- Carries the keyboard socket, mains switch, two lamps and reset button behind a window in a PC's front.
- Zero (mm): centre of the 137x32 window, in the front face; x right, y back, z up. The front wall is 1.21 thick; the plate's front lies at y 7, under a 0.25 label.
- Openings after finishing, at z -0.5: socket 18.1 round, x -46.3; switch 19.2 wide, 22 high, x -4.4; lamps 6.3 round, x 26.6, 7.15 above and below; button 12.8 wide, 13.8 high, x 47.8.
- Switch, button and lamp holders snap in behind 1.46 of plate and label.
- Four studs on the front wall, 5 across and tapped M3, carry the plate on their ends at y 7; x ±40, z ±24, each up to 0.5 out of place.
- A hinge boss, 7.5 across, at x -67.5, y 5.3, reaches down to z 27.5.
- The window's sides must be closed, and the plate earthed by an M4 ring.
- Presses of about 3 N; alcohol wipes; 200 a year.

Snap-in parts set the thickness: 1.46 less the 0.25 mm label leaves 1.21 mm, coat included. Sheet of 1.21 mm, like the front wall's, would come to 1.60 mm with the label and about 0.07 mm of coat on each face, so the catches would fall 0.14 mm short of its back and wouldn't lock. The plate is therefore 1.0 mm sheet, which comes to 1.39 mm coated and labelled. It is DC01, laser cut so that all openings come from one program, then folded and powder coated.

- **Openings:** cut 0.2 mm larger than asked, because the coat takes about 0.07 mm from each edge.
- **Ends:** they fold forward, 137 mm apart inside, and stop 0.3 mm before the front wall. So they close the window's sides without holding the plate off its studs.
- **Height, 58 mm:** the plate reaches past the 32 mm window to the studs at z ±24, where the front wall hides the screws.
- **Screw holes, 4.2 mm:** the coat leaves about 4.06 mm, so an M3 screw can shift 0.53 mm any way, and the studs may be 0.5 mm out. Holes cut 4 mm would give only 0.43 mm once coated.
- **Notched corners:** 8 mm wide and 7 mm high. Without the upper left one, the plate would reach z 29 and strike the hinge boss.
- **Earth:** a 4 mm hole at x -22, z -17 takes a pressed-in M4 stud, flush under the label.

CAD program (OpenSCAD, mm):

```openscad
// Control plate. Its ends fold forward and close the window's sides.
// Zero is the window's centre on the plate's front, 7 behind the wall's front face;
// x runs right, y up and z toward the user.

$fn = 96;

eps = 0.01;

T = 1.0;  // sheet: coated and labelled, it stays within the 1.46 that the catches take
WALL = 1.21;  // thickness of the front wall
BEND_R = 1.0;  // inside radius
FIT = 0.3;  // play at the end of a flange
COAT = 0.2;  // what a cut-out is left larger for its paint
M4 = 4;
WINDOW_W = 137;
PLATE_Y = 7;
PLATE_H = 58;
PLATE_SCREWS = [for (x = [-40, 40], y = [-24, 24]) [x, y]];
PLATE_STUD = [-22, -17];
PLATE_NOTCH = [8, 7];  // its corners are notched to clear the hinge
PLATE_HOLE = 4.2;  // coated, it still takes up 0.5 of error in the studs
CONTROL_Z = -0.5;  // from the window's middle
DIN_X = -46.3;
ROCKER_X = -4.4;
LAMP_X = 26.6;
LAMP_PITCH = 14.3;
RESET_X = 47.8;

// as painted
DIN_HOLE = 18.1;
LAMP_HOLE = 6.3;
ROCKER_CUT = [19.2, 22];
RESET_CUT = [12.8, 13.8];

x = WINDOW_W / 2 + T;
reach = PLATE_Y - WALL - FIT;

// Upright rectangle with its two lower corners rounded.
module trough(half_w, bottom, top, r) {
    hull() {
        for (side = [-1, 1])
            translate([side * (half_w - r), bottom + r]) circle(r);
        translate([-half_w, bottom + r]) square([2 * half_w, top - bottom - r]);
    }
}

// Bent sheet: a floor with a flange up each end.
module folded() {
    rotate([90, 0, 0])
        linear_extrude(PLATE_H, center = true)
            difference() {
                trough(x, -T, reach, BEND_R + T);
                trough(x - T, 0, reach + 1, BEND_R);
            }
}

module control_holes(spare = COAT) {
    translate([DIN_X, CONTROL_Z]) circle(d = DIN_HOLE + COAT);
    translate([ROCKER_X, CONTROL_Z])
        square(ROCKER_CUT + [spare, spare], center = true);
    for (side = [-1, 1])
        translate([LAMP_X, CONTROL_Z + side * LAMP_PITCH / 2])
            circle(d = LAMP_HOLE + spare);
    translate([RESET_X, CONTROL_Z])
        square(RESET_CUT + [spare, spare], center = true);
}

module plate() {
    difference() {
        folded();
        translate([0, 0, -T - eps])
            linear_extrude(T + 2 * eps) {
                control_holes();
                for (p = PLATE_SCREWS)
                    translate(p) circle(d = PLATE_HOLE);
                translate(PLATE_STUD) circle(d = M4);
            }
        for (i = [-1, 1], j = [-1, 1])
            translate([i * x, j * PLATE_H / 2, 0])
                cube([2 * PLATE_NOTCH[0], 2 * PLATE_NOTCH[1], 2 * PLATE_Y], center = true);
    }
}

plate();
```
